A satellite positioning antenna on an outdoor rover needs a flat conducting surface beneath it, which also holds it on the frame. The antenna weighs 60 g, has a round base of 54 mm and is held by an M12 stud 12 mm long with a ring nut 4 mm high from below. Taking the stud's axis as datum, the middle of a 25.4 mm slotted rail runs 37.3 mm behind it, square to the direction of travel, and takes M5 slot nuts anywhere along its top. One is built a year, for dry and dusty ground.

Reception asks for metal all round the antenna, and the load is next to nothing. A 100 mm disc leaves 23 mm of metal beyond the 54 mm base and reaches over the rail, so one piece is both ground plane and bracket.

It is laser-cut from 1.52 mm aluminium. With a nut of 4 mm, the 12 mm stud has plenty of thread left. The central hole is 12.4 mm, an easy fit as cut.

Two 5.5 mm holes lie over the rail's slot, 20 mm to either side. Two screws keep the disc from turning when the ring nut is tightened. Their heads clear the antenna's base by about 10 mm and still lie fully on the disc. Tumbling takes the sharpness off the rim, which stands where hands reach.

CAD program (CadQuery, mm):

```python
"""Ground plate. The GNSS antenna's ground plane; it lies on the frame's rear corner."""

import cadquery as cq

SHEET = 1.52
CLEAR = {3: 3.4, 4: 4.5, 5: 5.5, 6: 6.6, 8: 9}
PILOT_PLAY = 0.2  # off a spigot that stands in a laser-cut hole
RAIL = 25.4
FRONT = -240
FRAME_LENGTH = 630
REAR = FRONT + FRAME_LENGTH
REAR_X = REAR - RAIL / 2
GROUND_PLATE = 100
GNSS_AT = (340, 205)
GNSS_SCREWS = (-20, 20)
GNSS_STUD = (12, 12)

result = (
    cq.Workplane("XY")
    .circle(GROUND_PLATE / 2)
    .circle(GNSS_STUD[0] / 2 + PILOT_PLAY)
    .pushPoints([(REAR_X - GNSS_AT[0], y) for y in GNSS_SCREWS])
    .circle(CLEAR[5] / 2)
    .extrude(SHEET)
)
```
